This piece holds a wheel's gear motor on a three-wheeled mower and lets it swing. 60,000 a year, half for each side, and there is money for one tool only.

Datum: where the fore-and-aft swing axis crosses the motor's axis. Sizes in mm, outward, forward, up.

- Motor: 52 across, 90 long, mounting face at 108 outward, with a nose of 34 that holds the wheel's bearings and four M4 threads on a 43 circle. It gives 10 N m at peak and runs warm.
- Swing bearings: split, bore 12.3, forward and rearward. The lower half runs from 34 to 44; the upper half is a wall 3 wide at 39. Travel is 2 degrees up and 5.5 down.
- Spring: 19 across, 42 N, pressing down at 107 outward, 44 forward, round a 9 mm post. A shoulder on that post, 12.6 across, stops the upward swing.
- A magnet, 6 x 3, faces up at 85 outward, its top at 35.

Dropping off a kerb puts 410 N on the wheel, 164 outward. Wet grass all season.

Aluminium A380, die-cast, gives a stiff tube that also carries the motor's heat away; five fins enlarge its surface. The tube is 61 mm outside and closes in a 5 mm bulkhead at the motor's face.

The motor's nose carries the wheel, so its seat is bored to 34.05 after casting. The tube itself stays as cast and keeps clear of the motor.

One tool serves both sides because the casting is symmetrical above and below. Turned over about the swing axis it fits the other side, which is why there are two magnet pockets and only one is used.

The journals are cast on, 12 mm thick and cored. The spring lug is 5 mm thick. In the kerb drop the stop takes 410 × 164/113 = 595 N, 13.5 mm from the tube. On a root 28 wide that gives about 69 MPa in bending. The stop also bears 14 mm outward of the root's middle; this twist of 595 × 14 = 8330 N mm adds 8330/(0.296 × 28 × 5²) = 40 MPa of shear. Together that is √(69² + 3 × 40²) = 98 MPa, below the alloy's yield of about 160. The lug's hole is 11.4 x 10.8, long in the direction in which the swing shifts it. Fore and aft it leaves 0.9 a side round the post. Each journal has a collar 15 across that reaches out to 33.7, 0.3 short of its bearing, and the journals' play lets the lug move 0.4 more. That makes 0.7, so 0.2 stays free, and the collars take the wheel's thrust. Without them the ears end 1.2 short of the bearings, and the post would take the thrust and wear; with them, a hole 9.6 wide would still be too tight, as it leaves 0.3 a side. With the lug 0.7 off, the stop's 12.6 shoulder still overlaps the hole's edge by (12.6 - 10.8)/2 - 0.7 = 0.2.

The model, in FreeCAD:

```python
"""Axle housing. One casting serves both sides.

x runs outward from the middle of the mower, y forward, z up; the brief's datum is at x = 58.
"""

import math
import FreeCAD as App
import Part
from FreeCAD import Vector

CLEAR = 4.5
MOTOR_D = 52
MOTOR_FACE = 166
MOTOR_PCD = 43
MOTOR_SEAT = 34.05
HOUSING_IN, HOUSING_D, BULKHEAD, FIN_D, FIN_PITCH = 74, 61, 5, 68, 11
SWING_X = 58
TRUNNION_Y = 39
TRUNNION = 12
COLLAR, COLLAR_END = 15, 33.7  # it takes the wheel's thrust, 0.3 short of the bearing
POST = (165, 44)
LUG_THICK = 5
DROP_X = 143
UP, FORWARD, RIGHT = Vector(0, 0, 1), Vector(0, 1, 0), Vector(1, 0, 0)


def tan(degrees):
    return math.tan(math.radians(degrees))


def oblong(wide, long, r, x=0, y=0):
    return [(x + u * wide / 2, y + v * long / 2, r) for u, v in ((1, -1), (1, 1), (-1, 1), (-1, -1))]


def outline(corners, z=0, grow=0):
    """A closed wire through convex corners (x, y, radius), anticlockwise, moved outward by grow."""
    points, arcs, edges = [Vector(c[0], c[1], z) for c in corners], [], []
    for k, point in enumerate(points):
        come = (point - points[k - 1]).normalize()
        go = (points[(k + 1) % len(points)] - point).normalize()
        turn = come.getAngle(go)
        out = (come + go).cross(UP).normalize()
        corner = point + out * (grow / math.cos(turn / 2))
        radius = corners[k][2] + grow
        run = radius * math.tan(turn / 2)
        middle = corner - out * (radius * (1 / math.cos(turn / 2) - 1))
        arcs.append((corner - come * run, middle, corner + go * run))
    for k, arc in enumerate(arcs):
        edges.append(Part.Arc(*arc).toShape())
        edges.append(Part.makeLine(arc[2], arcs[(k + 1) % len(arcs)][0]))
    return Part.Wire(edges)


def prism(corners, start, end, draft=0):
    """An outline drawn from one height to another; it narrows on the way by the draft."""
    if not draft:
        return Part.Face(outline(corners, start)).extrude(UP * (end - start))
    return Part.makeLoft([outline(corners, start), outline(corners, end, -tan(draft) * abs(end - start))], True, True)


def peg(at, d, length, draft=0, way=UP):
    """A round pin of diameter d at the given point; it narrows by the draft along its length, which may be negative."""
    direction = way * math.copysign(1, length)
    if not draft:
        return Part.makeCylinder(d / 2, abs(length), Vector(*at), direction)
    return Part.makeCone(d / 2, d / 2 - tan(draft) * abs(length), abs(length), Vector(*at), direction)


MOTOR_SCREWS = [(MOTOR_PCD / 2 * math.cos(math.radians(a)), MOTOR_PCD / 2 * math.sin(math.radians(a))) for a in range(45, 360, 90)]


def plate(corners, thick, draft=3):
    """A plate about z = 0, drafted to both sides."""
    return prism(corners, 0, thick / 2, draft).fuse(prism(corners, 0, -thick / 2, draft))


def axle_casting():
    r, face, seat = HOUSING_D / 2, MOTOR_FACE + BULKHEAD, MOTOR_SEAT / 2
    fins = [p for k in range(5) for x in [HOUSING_IN + 12 + k * FIN_PITCH] for p in ((x - 1.9, r), (x - 0.9, FIN_D / 2), (x + 0.9, FIN_D / 2), (x + 1.9, r))]
    profile = [(HOUSING_IN, MOTOR_D / 2 + 2), (MOTOR_FACE, MOTOR_D / 2 + 0.4), (MOTOR_FACE, seat + 0.6), (MOTOR_FACE + 1, seat - 0.4), (face - 0.5, seat - 0.5), (face, seat - 0.5),
               (face, r - 1), (face - 1, r), *fins[::-1], (HOUSING_IN, r)]
    points = [Vector(x, y, 0) for x, y in profile]
    body = Part.Face(Part.makePolygon(points + points[:1])).revolve(Vector(0, 0, 0), RIGHT, 360)
    # Ears with the trunnions and their collars, lug of the spring, bosses of the magnet
    inner, outer = MOTOR_D / 2 + 2.3, TRUNNION_Y - 6.2
    added = [plate(oblong(32, outer - inner, 1, SWING_X + 8, s * (inner + outer) / 2), 18, 1.5) for s in (1, -1)]
    added += [peg((SWING_X, s * (outer - 1), 0), TRUNNION, s * 12, way=FORWARD) for s in (1, -1)]
    added += [peg((SWING_X, s * (outer - 1), 0), COLLAR, s * (COLLAR_END - outer + 1), way=FORWARD) for s in (1, -1)]
    added.append(plate([(POST[0] - 22, r - 2, 1), (POST[0] + 5, r - 2, 1), (POST[0] + 12, POST[1] - 8, 4), (POST[0] + 12, POST[1] + 11, 3), (POST[0] - 14, POST[1] + 11, 3)], LUG_THICK, 1.5))
    added += [peg((DROP_X, 0, s * (r + 4.5)), 11, -s * 6, -4) for s in (1, -1)]
    removed = [peg((SWING_X, s * (outer + 11), 0), TRUNNION - 5, -s * 13, 2, FORWARD) for s in (1, -1)]
    removed.append(prism(oblong(11.4, 10.8, 5.2, *POST), -4, 4))
    removed += [peg((DROP_X, 0, s * (r + 4.5)), 6.15, -s * 3) for s in (1, -1)]
    return body.multiFuse(added).removeSplitter().cut(removed)


housing = axle_casting()
seat_bore = peg((MOTOR_FACE, 0, 0), MOTOR_SEAT, BULKHEAD, way=RIGHT)
screw_holes = [peg((MOTOR_FACE - 1, y, z), CLEAR, BULKHEAD + 1, way=RIGHT) for y, z in MOTOR_SCREWS]
housing = housing.cut([seat_bore] + screw_holes)

result = housing.removeSplitter()
Part.show(result)
```
